- Keeps one propeller of a toy quadcopter off walls and furniture.
- Datum: the rotor axis at the height of the mounting face; x outward along the arm, z up, in mm.
- Mounting face: a flat lug on the motor pod, from the pod's wall out to radius 13.1 and 10 wide at its outer end. Two locating holes, 1.4 across and 1.6 deep, at x 11.1, y ±3.2. One 1.4 tapping screw comes up at x 10.65 and stands 5.6 above the face.
- Pod: round, radius 9, rising 7.3 above the face.
- Propeller: tips at radius 47, blades 18 or more above the face.
- A flat wall may come from straight outward or from 45 degrees to either side.
- Room: 70 from the rotor axis.
- Load: 5 N, inward or down, at the middle of the outer edge. Harder knocks should bend it, not snap it.
- 800,000 a year.

Knocks that should bend and not snap the part point to polypropylene. It is moulded in one piece, with the parting face along the middle of spokes and rim.

The rim lies at radius 58, 11 mm outside the blade tips, and runs past 45 degrees on both sides. Its section is 1.5 x 2.8 mm. Three spokes carry it. They stay low under the blades and climb only near the rim.

The 5 N acts in line with the middle spoke, so that one is solid out to radius 33, 3.3 x 3.8 mm at its slimmest. Carrying the load alone it sees about 28 MPa, just under yield. Farther out it is cored from above, as are the side spokes, to 0.95 mm walls. The corners are therefore weaker than the middle.

The root hugs the pod over 134 degrees, which steadies it in a hard knock. Two 1.2 mm pegs locate it, and a 1.1 mm pilot takes the screw.

The model, in build123d:

```python
"""Guard. The rotor axis is Z and X points outward along the arm; heights are above the floor, so the mounting face is at z = SEAM, 60.5."""

import math
from build123d import *

ROTOR_XY = 53  # rotor axes from the centre, in x and in y
REACH = ROTOR_XY * math.sqrt(2)  # the same along an arm
SEAM = 60.5
DRAFT = 1.0
PLAY = 0.1
OUTLINE = ((17.5, 17.5), (21.5, 13.5), (27, 10), (40, 8), (51, 6.6), (61, 6.6), (66, 6.6), (70, 9), (REACH, 9))  # the seam: along, across
POD_R = OUTLINE[-1][1]
PILOT = 1.1
LUG_R = 13.1
LUG_HALF = 5
LUG_ROOT_X = 5.2
LUG_ROOT_HALF = 6.6
GUARD_SCREW_X = 10.65
PEG_X, PEG_Y, PEG_D, PEG_L = 11.1, 3.2, 1.3, 1.4
GUARD_R = 58
RIM_W, RIM_H, RIM_Z, RIM_ANGLE, RIM_STEP = 1.5, 2.8, 77.2, 42, 12
SPOKE_ANGLE, SPOKE_WALL = 58.5, 0.95
MID_GROOVE_FLOOR = 3.3  # the middle spoke's floor where its groove runs in
GUARD_BAND_R, GUARD_BAND_ANGLE, GUARD_BAND_Z, GUARD_PARTING, GUARD_TOP, GUARD_POCKET_D = 10.9, 67, 62.4, 64.6, 66.9, 1.7
MID_SPOKE = ((11.5, 0, 64.6, 6, 4.3, 0), (17, 0, 64.2, 3.3, 3.8, 0), (28, 0, 64.9, 3.3, 3.8, 0), (38, 0, 65.8, 3.5, 4.2, 0), (42, 0, 66.3, 3.6, 4.6, 0), (46, 0, 69.1, 3.8, 5.2, 0),
             (52, 0, 73.5, 4, 6, 0), (55.5, 0, 75.8, 5, 5.2, 0), (57.1, 0, 77.1, 8, 2, 0))
SIDE_SPOKE = ((9.9, 50, 64.6, 5.8, 4.2, SPOKE_ANGLE), (15, SPOKE_ANGLE, 64.5, 2.9, 3.5, SPOKE_ANGLE), (27, SPOKE_ANGLE, 65.2, 2.9, 3.5, SPOKE_ANGLE), (38, SPOKE_ANGLE, 66, 2.9, 3.6, SPOKE_ANGLE),
              (42, SPOKE_ANGLE, 66.3, 2.9, 3.8, SPOKE_ANGLE), (46, SPOKE_ANGLE, 68.7, 2.9, 4, SPOKE_ANGLE), (52.5, SPOKE_ANGLE, 72.7, 2.9, 4, SPOKE_ANGLE), (57.9, SPOKE_ANGLE, 75.4, 3, 3.4, 12),
              (57.5, 52, 77, 1.8, 2.8, -38))
HALF_OVAL = ((0, 1), (1.016, 1), (1.016, 1), (1.016, 0.6), (1.016, -0.6), (1.016, -1), (1.016, -1), (0, -1))  # poles of half a full oval
BOW = (0, 0, 1.3, 1, 1, 1.3, 0, 0)  # how far camber draws each of them down
STANDING = (Align.CENTER, Align.CENTER, Align.MIN)


def lean(height, degrees=DRAFT):
    return height * math.tan(math.radians(degrees))


def polar(radius, degrees, z=0):
    return Vector(radius * math.cos(math.radians(degrees)), radius * math.sin(math.radians(degrees)), z)


def pin(x, y, d, root, tip, draft=DRAFT):
    """A drafted round, d across at the height tip and wider toward root."""
    length = abs(tip - root)
    with BuildPart(Plane((x, y, root), z_dir=(0, 0, tip - root)), mode=Mode.PRIVATE) as post:
        if draft:
            Cone(d / 2 + lean(length, draft), d / 2, length, align=STANDING)
        else:
            Cylinder(d / 2, length, align=STANDING)
    return post.solid()


def turned(points, degrees=360):
    """The outline (radius, height) revolved about Z; a sector lies evenly about X."""
    with BuildPart(mode=Mode.PRIVATE) as round_part:
        with BuildSketch(Plane.XZ.rotated((0, 0, -degrees / 2 if degrees < 360 else 0))):
            Polygon(*points, align=None)
        revolve(axis=Axis.Z, revolution_arc=degrees)
    return round_part.part


def oval(centre, across, up, width, height, camber=0):
    """The full oval section of spokes and rim, as the poles of its two halves."""
    centre, across, up = Vector(centre), Vector(across), Vector(up)
    return [[centre + across * (side * a * width / 2) + up * (side * b * height / 2 - camber * width * bow) for (a, b), bow in zip(HALF_OVAL, BOW)] for side in (1, -1)]


def trapezium(centre, across, up, width, height):
    """The section of a drafted groove, from its floor at centre to its mouth."""
    centre, across, up = Vector(centre), Vector(across), Vector(up)
    corners = [centre + across * (side * (width / 2 + lean(rise))) + up * rise for side, rise in ((-1, 0), (1, 0), (1, height), (-1, height))]
    return [[a, b] for a, b in zip(corners, corners[1:] + corners[:1])]


def bar(sections):
    """A loft from the first section to the last, which passes midway between the others and rounds each of them off like a corner."""
    joints = [sections[0], *([[(p + q) / 2 for p, q in zip(*pair)] for pair in zip(a, b)] for a, b in zip(sections[1:-2], sections[2:-1])), sections[-1]]
    sides = [Face.make_bezier_surface(list(net)) for span in zip(joints, sections[1:-1], joints[1:]) for net in zip(*span)]
    ends = [Face(Wire([Edge.make_bezier(*poles) for poles in section])) for section in (sections[0], sections[-1])]
    return Solid(Shell(sides + ends)).fix()


def lug(root, tip, inset=0):
    """The lug on a pod, and the guard's root that stands on it."""
    with BuildPart(mode=Mode.PRIVATE) as block:
        for z, less in ((root, inset), (tip, inset + lean(abs(tip - root)))):
            radius, half, root_half = LUG_R - less, LUG_HALF - less, LUG_ROOT_HALF - less
            corner = math.sqrt(radius ** 2 - half ** 2)
            with BuildSketch(Plane.XY.offset(z)):
                with BuildLine():
                    Polyline((corner, half), (LUG_ROOT_X, root_half), (LUG_ROOT_X, -root_half), (corner, -half))
                    ThreePointArc((corner, -half), (radius, 0), (corner, half))
                make_face()
        loft(ruled=True)
    return block.solid()


def spoke_section(radius, angle, z, width, depth, heading):
    return oval(polar(radius, angle, z), polar(1, heading + 90), (0, 0, 1), width, depth)


def spoke_grooves(wall):
    """The spokes are cored from above, the middle one only in its outer half"""
    def section(radius, angle, z, width, depth, heading, floor=SPOKE_WALL):
        return trapezium(polar(radius, angle, z - depth / 2 + floor - SPOKE_WALL + wall), polar(1, heading + 90), (0, 0, 1), width - 2 * wall, depth)

    first, last = ([(a + b) / 2 for a, b in zip(*pair)] for pair in (MID_SPOKE[2:4], MID_SPOKE[6:8]))
    middle = bar([section(*first, MID_GROOVE_FLOOR), *(section(*row) for row in (*MID_SPOKE[3:7], last))])
    side = bar([section(*row) for row in SIDE_SPOKE[1:7]])
    return [middle, side, side.mirror(Plane.XZ)]


def root_pockets(more=0):
    """The guard's root is cored from above, over each peg"""
    return [pin(PEG_X - 0.3, y, GUARD_POCKET_D + more, GUARD_TOP + 1, SEAM + 1.5 - more / 2) for y in (PEG_Y, -PEG_Y)]


def hoop_rows():
    """Out along one side spoke, round the rim and back along the other."""
    corner_r = (GUARD_R - RIM_W / 2) / math.cos(math.radians(RIM_STEP / 2))
    half = [*SIDE_SPOKE, *((corner_r, angle, RIM_Z, RIM_W, RIM_H, angle - 90) for angle in range(RIM_ANGLE, 0, -RIM_STEP))]
    return half + [(radius, -angle, z, width, depth, 180 - heading) for radius, angle, z, width, depth, heading in half[::-1]]


inner, slope = POD_R + PLAY, lean(GUARD_PARTING - SEAM)
with BuildPart() as guard:
    add(bar([spoke_section(*row) for row in hoop_rows()]))
    add(bar([spoke_section(*row) for row in MID_SPOKE]))
    add(spoke_grooves(SPOKE_WALL), mode=Mode.SUBTRACT)
    add(turned([(POD_R - 1, GUARD_BAND_Z), (GUARD_BAND_R - slope, GUARD_BAND_Z), (GUARD_BAND_R, GUARD_PARTING), (GUARD_BAND_R - slope, GUARD_TOP), (POD_R - 1, GUARD_TOP)], 2 * GUARD_BAND_ANGLE))
    add([lug(GUARD_PARTING, SEAM), lug(GUARD_PARTING, GUARD_TOP)])
    add(turned([(0, SEAM), (inner + slope, SEAM), (inner, GUARD_PARTING), (inner + slope, GUARD_TOP), (0, GUARD_TOP)]), mode=Mode.SUBTRACT)  # it hugs the pod
    add([pin(PEG_X, y, PEG_D - PLAY, SEAM, SEAM - PEG_L, 1.5) for y in (PEG_Y, -PEG_Y)])
    add([pin(GUARD_SCREW_X, 0, PILOT, SEAM, GUARD_TOP, 0), *root_pockets()], mode=Mode.SUBTRACT)

result = guard.part
```
